- Encloses a belt drive on the side of a robot's forearm. One shape must fit both sides.
- Datum: wrist axis on the forearm's side face; distances run back along the forearm.
- Face: 100 mm wide with round ends, whose centres lie at 0 and 275 mm.
- M4 threads, 10 mm deep: at 75 and 205 mm, 40 mm either side of the middle; on the middle line at −45.5 and 320.5 mm.
- Pulleys 26 mm across at 0 and, depending on the side, at 141 or 249 mm. Their shafts end 20 mm above the face.
- A drive flange at 0: 80 mm across, 5 mm high, with screw heads on a 72 mm circle that stand to 8 mm above the face.
- Motor plates at 141 or 249 mm: 98 x 64 mm, with screw heads 8 mm high.
- Knocks, and wet overspray.
- 600 a year.

Since the pulleys sit differently on the two sides, the inside is cleared for all three positions. One pattern then makes every cover, left or right.

The outside follows the forearm's rounded face and stands 25 mm high, with 2° of draft and a 15 mm edge radius that sheds knocks. Walls are 4 mm, in sand-cast A356. That leaves 21 mm inside over shafts 20 mm high, too little for a rough casting. A 34 mm circle is therefore milled 1 mm deeper over each shaft, which gives 2 mm of air and leaves a 3 mm roof. Another relief, 83 mm across and 6 mm deep, clears the drive flange.

Screw lugs grow out of the nearest wall, so they add no free-standing posts to the mould. The four along the sides have 1° of taper, from 13 mm at the roof to 12 mm at the rim; if they widened toward the rim instead, they would tear the sand when the pattern is drawn. Counterbores 13 mm deep let M4x20 screws reach 8 mm into the forearm. They sink the heads of the four side screws. At the two ends they break out through the rounded edge, and the heads stand 0.5 mm proud of it; each still rests on its full seat, so this is left. The rim is faced flat, then the cover is painted. It goes on with liquid gasket, which keeps wet overspray out.

The part in CadQuery (millimetres):

```python
"""Side cover, with its rim at z = 0. The wrist axis is at x = 640, and the brief's distances run from there toward -x."""

import cadquery as cq

FORE_L = 640  # x of the wrist axis
STOCK = 3  # left on cast faces that are machined
DRAFT = 2  # degrees
CLEAR = 4.5  # for M4
SHELL = 4  # wall of the small cast covers
FORE_X, FORE_R = 365, 50  # middle of the rear round, half height
SIDE_H = 25  # depth of the side covers
BEND_SPAN, TWIST_SPAN = 141, 249  # between the pulleys
WAVE_D = 80
WAVE_FLANGE = 5

MIDDLE = (FORE_X + FORE_L) / 2
LENGTH = FORE_L - FORE_X + 2 * FORE_R
MOTOR_X = (FORE_L - BEND_SPAN, FORE_L - TWIST_SPAN)
SIDE_PAIRS = [(435, -40), (435, 40), (565, 40), (565, -40)]
SIDE_TIPS = [(FORE_X - FORE_R + 4.5, 0), (FORE_L + FORE_R - 4.5, 0)]
SIDE_POINTS = SIDE_PAIRS + SIDE_TIPS


def side_cover_shape():
    return (
        cq.Workplane("XY", origin=(0, 0, -STOCK))
        .center(MIDDLE, 0)
        .slot2D(LENGTH, 2 * FORE_R)
        .extrude(SIDE_H + STOCK, taper=DRAFT)
        .faces(">Z")
        .edges()
        .fillet(15)
    )


def side_cover_room():
    room = (
        cq.Workplane("XY", origin=(0, 0, -STOCK))
        .center(MIDDLE, 0)
        .slot2D(LENGTH - 2 * SHELL, 2 * (FORE_R - SHELL))
        .extrude(SIDE_H + STOCK - SHELL, taper=DRAFT)
        .faces(">Z")
        .edges()
        .fillet(15 - SHELL)
    )
    # Screw lugs, each joined to the nearer wall and narrowest at the rim, so that the pattern draws
    lug_sketch = (
        cq.Sketch()
        .push([(u, 57 if v > 0 else -57) for u, v in SIDE_PAIRS])
        .rect(12, 46)
        .reset()
        .vertices()
        .fillet(5.5)
    )
    tip_sketch = cq.Sketch().push(SIDE_TIPS).rect(9, 12).reset().vertices().fillet(3)
    base = cq.Workplane("XY", origin=(0, 0, -STOCK))
    lugs = base.placeSketch(lug_sketch).extrude(SIDE_H + STOCK, taper=-1)
    tips = base.placeSketch(tip_sketch).extrude(SIDE_H + STOCK, taper=-4)
    return room.cut(lugs).cut(tips)


cover = side_cover_shape().cut(side_cover_room())

# rim
cover = cover.cut(
    cq.Workplane("XY").center(MIDDLE, 0).rect(LENGTH + 4, 2 * FORE_R + 10).extrude(-(STOCK + 1))
)

# relief for the cheek's flange
cover = cover.cut(
    cq.Workplane("XY").center(FORE_L, 0).circle((WAVE_D + 3) / 2).extrude(WAVE_FLANGE + 1)
)

# reliefs for the pulleys
cover = cover.cut(
    cq.Workplane("XY", origin=(0, 0, SIDE_H - SHELL))
    .pushPoints([(x, 0) for x in (FORE_L, *MOTOR_X)])
    .circle(34 / 2)
    .extrude(1, both=True)
)

# cover screws
result = (
    cover.copyWorkplane(cq.Workplane("XY", origin=(0, 0, SIDE_H)))
    .pushPoints(SIDE_POINTS)
    .cboreHole(CLEAR, 8, 13)
)
```
